- Outer side wall of a yard vehicle's body, welded to the frame; 10 a year.
- Datum: mid length, heights from the ground. Corner panels begin at ±1,765; the wall covers heights 140 to 725.
- Double door, opening 810 x 420, centred at 0, height 435.
- Two flush covers in openings of 516 x 336 with 45 mm corners, at ±1,265, height 402. The covers are 6 mm thick and lie on frames behind the wall.
- Bumper along height 165: M6 screws from inside at ±300, ±900 and ±1,580, into a long tapped bar. Its lead comes through at +1,680 in an 8 mm bush.
- Three 19 mm push buttons at +597, heights 536, 576 and 616.
- Rain, dust and knocks.

One flat sheet can hold every opening, so the wall is a single laser-cut blank of S235, 3,530 x 585 mm, with no bends. It is painted with the body.

The covers settle the thickness: at 6 mm, a 6 mm cover resting on a frame behind the wall lies flush. The door leaves 80 mm of wall above it and 85 below, and about 600 mm stand between door and cover openings, where the buttons sit.

The bumper's screws pass through slots of 12 x 6.6 mm, long way along the wall. A bar with six threads over more than 3 m will not match round holes exactly, and the slots take up the difference. The button holes are 19.3 mm.

The model, in CadQuery:

```python
"""Right skin."""

import cadquery as cq

HALF_L = 1980
SKIN_T = 6
SKIN_Z0, SKIN_Z1 = 140, 725
RECESS = 215
HATCH_W = 516
HATCH_H = 336
HATCH_R = 45
HATCH_Z = 402
SIDE_HATCH_Y = 1265
DOOR_W = 810
DOOR_H = 420
DOOR_Z = 435
BUTTONS, BUTTON_D = [(597, 536 + 40 * k) for k in range(3)], 19
LEAD_HOLE = 8
BUMPER_Z = 165
BUMPER_LEG = 155
SIDE_BUMPER_L = 2 * (HALF_L - BUMPER_LEG)
LEAD_IN = 145
SIDE_RAIL_SCREWS = [(x, 0) for x in (-1580, -900, -300, 300, 900, 1580)]

hatches = (
    cq.Workplane("XY")
    .pushPoints([(-SIDE_HATCH_Y, HATCH_Z), (SIDE_HATCH_Y, HATCH_Z)])
    .rect(HATCH_W, HATCH_H)
    .extrude(-SKIN_T)
    .edges("|Z")
    .fillet(HATCH_R)
)

result = (
    cq.Workplane("XY")
    .center(0, (SKIN_Z0 + SKIN_Z1) / 2)
    .rect(2 * (HALF_L - RECESS), SKIN_Z1 - SKIN_Z0)
    .extrude(-SKIN_T)
    .cut(hatches)
    .faces(">Z")
    .workplane(origin=(0, 0, 0))
    .pushPoints([(0, DOOR_Z)])
    .rect(DOOR_W, DOOR_H)
    .cutBlind(-SKIN_T)
    .pushPoints([(x, BUMPER_Z + y) for x, y in SIDE_RAIL_SCREWS])
    .slot2D(12, 6.6)
    .cutBlind(-SKIN_T)
    .pushPoints([(SIDE_BUMPER_L / 2 - LEAD_IN, BUMPER_Z)])
    .circle(LEAD_HOLE / 2)
    .cutBlind(-SKIN_T)
    .pushPoints(BUTTONS)
    .circle((BUTTON_D + 0.3) / 2)
    .cutBlind(-SKIN_T)
)
```
